Inside a robot's drive wheel, something must hold the outer rings of two ball bearings against their shoulder when the wheel's end cap is screwed on. The rings sit in a hub bore of 94.96 mm. From the outer ring's face to the cap's pilot is nominally 13.5 mm, but this depth varies a little from hub to hub with the bearings' width tolerance.

A retaining disc of 80 mm diameter, which does not turn with the wheel, lies in the same space, and the bearings' inner rings and seals must not be touched. A tyre load of 900 N can push the wheel sideways with about 540 N. Fifty a year are needed.

This is a plain ring, and its length is what matters. I turn it from C45 tube, part it off a little long and face it to 0.01 to 0.03 mm over the depth measured in its own hub. The cap then meets the ring just before it meets the hub, and its screws clamp the bearings without a shim. At the bare depth the cap would seat on the hub and press on nothing.

The outside is 94.84 mm, 0.12 mm under the bore, so it slides in by hand. The bore is 89 mm. That leaves a wall of 2.9 mm which bears on the outer ring only and runs 4.5 mm clear of the standing disc all round. Its end face has 843 mm², or 695 mm² at the chamfered end, so 540 N is under 1 MPa. The clamping loads it more: the cap's six M6 screws of class 8.8 pull about 10 kN each, and if all 60 kN went through the ring, that would be 86 MPa, about a quarter of C45's yield strength. The ring could be thinner for strength; the wall is chosen to turn and part without distorting. A 0.5 mm chamfer breaks the outer edge at one end.

CAD program (CadQuery, mm):

```python
"""Bearing spacer. Between the bearings' outer rings and the drive cap; it is faced to 0.01 to 0.03 over the depth measured in its hub, and drawn at the nominal depth."""

import cadquery as cq

T_BAR = 19.05
LEAD_IN, PILOT_PLAY, RING_PRESS = 0.5, 0.12, 0.04
CASTER_X = 200
WHEEL_W = 44
TRACK = 490
ARM_X = CASTER_X - T_BAR / 2
WHEEL_BEARING = (75, 95, 10)  # 6815-2RS, clearance C3 for the outer rings' press fit in the hub
SPINDLE_FLANGE = (104, 10)
SPINDLE_SHOULDER = (80, 10)
CAP_PILOT = 4
SPACER_BORE = 89
FLANGE_X = ARM_X + T_BAR
BEARING_X = FLANGE_X + SPINDLE_FLANGE[1] + SPINDLE_SHOULDER[1]
RETAINER_X = BEARING_X + 2 * WHEEL_BEARING[2]
HUB_X = TRACK / 2 - WHEEL_W / 2

d, length = WHEEL_BEARING[1] - RING_PRESS - PILOT_PLAY, HUB_X + WHEEL_W - CAP_PILOT - RETAINER_X
spacer = (
    cq.Workplane("XY")
    .circle(d / 2)
    .extrude(length)
    .faces(">Z")
    .edges()
    .chamfer(LEAD_IN)
    .faces(">Z")
    .workplane()
    .hole(SPACER_BORE)
)

result = spacer
```
